Tubes, leads and ribbons loop from a carriage to a print head that slides 150 mm, and their pull must not reach the barbs and sockets. Design one grip for all of them at the head's rear. It bolts to the rear edge of a 6 mm base plate, with M3 threads 20 mm each side of the head's midline. Datum: that midline on the rear edge, at the plate's top; the edge runs from -40 to 48 mm across, and the threads are 3 mm below. Seen along the head, as (across, up) in mm: four 4 mm ink tubes at ±5.5 and ±16.5, 46 up; a 4 mm drain tube at (29.5, 3.5); two flat ribbons, 16 mm wide, 1 mm thick and with bare ends, at (±9, 76); and 3 mm sensor leads at (11, 110), (-15, 110) and (-11, -23). The leads come with their plugs on. Expect ink splashes. 300 a year.

Ten runs at scattered places call for a plate with odd edges and gripping holes. At 300 a year a mould doesn't pay, and PA12 sintered from powder gives the whole outline, the holes and some spring in one step; only the gripping holes are then drilled to size.

The plate is 5 mm thick. It's 68 mm wide at the base, narrows to 42 at the top, and has a tongue below for the lowest lead.

Tubes are cut to length, so they thread through closed holes of 3.8 mm. Ribbons go through slots of 16.5 x 2 mm, where foam tape grips them without creasing. The sensor leads can't be threaded with their plugs on. Their 2.8 mm holes therefore open to the nearest edge by a 2 mm slit, through which the lead is pressed and then stays.

Two 3.4 mm holes take the M3 screws.

The gripping holes are 0.2 mm smaller than the tubes and leads. At just their size nothing would squeeze them, and a pull could slip through to barbs and sockets. Sintering alone doesn't hold so small a difference, so these holes are sintered 0.3 mm smaller and drilled to size. Slots only as high as the ribbons are thick would leave the foam no room: at 2 mm they take 1 mm tape on each flat side, squeezed to half.

The model, in FreeCAD:

```python
"""Lead comb. On the base's rear edge; from the brief's datum x runs across, y up, and z to the rear, away from the edge. It grips tubes, leads and, in foam tape, the ribbons, so that nothing pulls on barbs and sockets"""

import math
import FreeCAD as App
import Part
from FreeCAD import Vector

CLEAR = {3: 3.4, 4: 4.5, 5: 5.5}
ALLOY_SHEET = 1.5
BASE_T = 6
BASE_HALF = 36
FACE_TOP = 91.5
NOZZLE_Z = 46
BEZEL = (44, 54)
RIBBONS_X = (-9, 9)
DAMPERS_X = [11 * (k - 1.5) for k in range(4)]
FRONT_COVER_TOP = FACE_TOP + ALLOY_SHEET
SONAR_AT = (11, 17)
POINTER_AT = (-15, 17)
DRAIN = (29.5, 3.5)
COMB_T, COMB_SCREWS, COMB_SLIT, RIBBON_SLOT = 5, (-20, 20), 2, 17
TUBE_D, LEAD_D, RIBBON_T = 4, 3, 1
SQUEEZE = 0.2  # on tubes and leads; their holes are sintered 0.3 smaller and drilled to the size drawn
TAPE_T = 1  # foam on each flat side of a ribbon, squeezed to half in the slot
RIBBON_Z = NOZZLE_Z + BEZEL[1] / 2 + 3
SENSOR_LEADS = [(SONAR_AT[0], FRONT_COVER_TOP + SONAR_AT[1]), (POINTER_AT[0], FRONT_COVER_TOP + POINTER_AT[1]), (-SONAR_AT[0], -BASE_T - SONAR_AT[1])]


def outline(corners, thickness):
    """A plate through corners (u, v, radius)."""
    points = [Vector(u, v, 0) for u, v, r in corners]
    plate = Part.Face(Part.makePolygon(points + points[:1])).extrude(Vector(0, 0, thickness))
    for u, v, r in corners:
        middle = Vector(u, v, thickness / 2)
        edge = min(plate.Edges, key=lambda e: e.CenterOfMass.distanceToPoint(middle))
        plate = plate.makeFillet(r, [edge])
    return plate


def hole(x, y, diameter):
    return Part.makeCylinder(diameter / 2, COMB_T + 2, Vector(x, y, -1))


def slot(x, y, width, height):
    return Part.makeBox(width, height, COMB_T + 2, Vector(x - width / 2, y - height / 2, -1))


(_, high), _, (left, low) = SENSOR_LEADS
foot, side, top = -BASE_T - 1, BASE_HALF - 2, high + 5
comb = outline([(-side, foot, 2), (left - 6, foot, 3), (left - 6, low - 5, 2), (left + 6, low - 5, 2), (left + 6, foot, 3), (side, foot, 2), (side, 10, 4), (23, 36, 10), (21, top, 3), (-21, top, 3), (-23, 36, 10), (-side, 10, 4)], COMB_T)

cuts = [hole(x, y, TUBE_D - SQUEEZE) for x, y in [DRAIN] + [(x, NOZZLE_Z) for x in DAMPERS_X]]
cuts += [slot(x, RIBBON_Z, RIBBON_SLOT - 0.5, RIBBON_T + 2 * TAPE_T / 2) for x in RIBBONS_X]
cuts += [hole(x, z, LEAD_D - SQUEEZE) for x, z in SENSOR_LEADS]
cuts += [slot(x, z + math.copysign(5, z), COMB_SLIT, 10) for x, z in SENSOR_LEADS]
cuts += [hole(x, -BASE_T / 2, CLEAR[3]) for x in COMB_SCREWS]
for tool in cuts:
    comb = comb.cut(tool)

result = comb.removeSplitter()
Part.show(result)
```
